On a rover's steering housing the top is open round an upright gearhead, and sand must be kept from falling in. The rim is 70 mm long and 68 wide, with 30 mm radii at the front corners and 4 mm at the back. The gearhead, 42 mm across, stands in the middle and ends 4 mm above the rim. Motor leads of 1.6 mm pass down its right side, 23.5 mm from the axis. They come from a terminal block higher up on the motor, 7 mm wide and reaching 22.1 mm from the axis, and the cover is lowered over it. Two pilot holes for 2.9 mm tapping screws lie 19 mm behind the axis and 28 mm to each side. Nothing rests on the cover, and the gearhead has its own mount. Four are needed a year.

Since it carries nothing, the cap only has to fit round what is there. It repeats the rim's outline and is 4 mm thick, so it ends level with the gearhead.

The hole is 42.4 mm, which leaves 0.2 mm a side. The cap must not touch the gearhead hard, or it would fight the mount for its position. The hole widens to 44 mm underneath, so the cap finds the gearhead as it is lowered. An 8 mm notch beside the hole lets the terminal block pass, with 0.5 mm a side, and then holds the leads. Sand would fall in round them, and through the ring round the gearhead too, for fine sand has grains under 0.2 mm. So once the cap is screwed down, a bead of soft silicone closes the ring, and the notch too, over a piece of foam pressed in round the leads. The foam is 10 x 6 mm and 3 mm thick, which leaves 1 mm of the notch's depth for the silicone. This must be a neutral-curing kind, for the acid from the common one attacks copper. Whoever takes the cap off cuts the bead, and lays a new one afterwards.

The screw heads sink into 2.5 mm pockets, with 1.5 mm of material left under them. The upper edge has a 3 mm chamfer. Four pieces a year do not pay for a mould, and sintered PA12 gives notch, pockets and lead-in in one step.

The part in FreeCAD (millimetres):

```python
"""Housing cap. A cover round the gearhead, which carries no load; origin on the housing's rim."""

import FreeCAD as App
import Part
from FreeCAD import Vector

M3_CLEAR = 3.4
PRINT_PLAY = 0.2  # a side, between sintered nylon and what sits in it
GEARHEAD_D = 42
HOUSING_L = 70
HOUSING_W = 68
CAP_T = 4
NOSE_R = 30
BACK_R = 4
HOUSING_EDGE = 3
CAP_SCREWS = [(-19, 28), (-19, -28)]
CAP_SINK = (6, 2.5)
LEAD_R = 23.5
LEAD_NOTCH = 8


def housing_outline():
    x, y = HOUSING_L / 2, HOUSING_W / 2
    n, b = NOSE_R, BACK_R
    up = Vector(0, 0, 1)
    return Part.Face(Part.Wire([
        Part.makeLine(Vector(-x + b, -y, 0), Vector(x - n, -y, 0)),
        Part.makeCircle(n, Vector(x - n, -y + n, 0), up, 270, 360),
        Part.makeLine(Vector(x, -y + n, 0), Vector(x, y - n, 0)),
        Part.makeCircle(n, Vector(x - n, y - n, 0), up, 0, 90),
        Part.makeLine(Vector(x - n, y, 0), Vector(-x + b, y, 0)),
        Part.makeCircle(b, Vector(-x + b, y - b, 0), up, 90, 180),
        Part.makeLine(Vector(-x, y - b, 0), Vector(-x, -y + b, 0)),
        Part.makeCircle(b, Vector(-x + b, -y + b, 0), up, 180, 270),
    ]))


cap = housing_outline().extrude(Vector(0, 0, CAP_T))
cap = cap.makeChamfer(HOUSING_EDGE, [e for e in cap.Edges if e.CenterOfMass.z > CAP_T - 0.01])

# gearhead bore, with a 45 degree lead-in from the rim
bore_r = GEARHEAD_D / 2 + PRINT_PLAY
sink_r = GEARHEAD_D / 2 + 1
bore = Part.Face(Part.makePolygon([
    Vector(0, 0, 0),
    Vector(0, -sink_r, 0),
    Vector(0, -bore_r, sink_r - bore_r),
    Vector(0, -bore_r, CAP_T),
    Vector(0, 0, CAP_T),
    Vector(0, 0, 0),
])).revolve(Vector(0, 0, 0), Vector(0, 0, 1), 360)
cap = cap.cut(bore)

cap = cap.cut(Part.makeBox(LEAD_NOTCH, LEAD_R + 2, CAP_T, Vector(-LEAD_NOTCH / 2, -(LEAD_R + 2), 0)))  # the motor's leads; once fitted, silicone closes ring and notch, here over foam

for x, y in CAP_SCREWS:
    cap = cap.cut(Part.makeCylinder(M3_CLEAR / 2, CAP_T, Vector(x, y, 0)))
    cap = cap.cut(Part.makeCylinder(CAP_SINK[0] / 2, CAP_T, Vector(x, y, CAP_T - CAP_SINK[1])))

result = cap
Part.show(result)
```
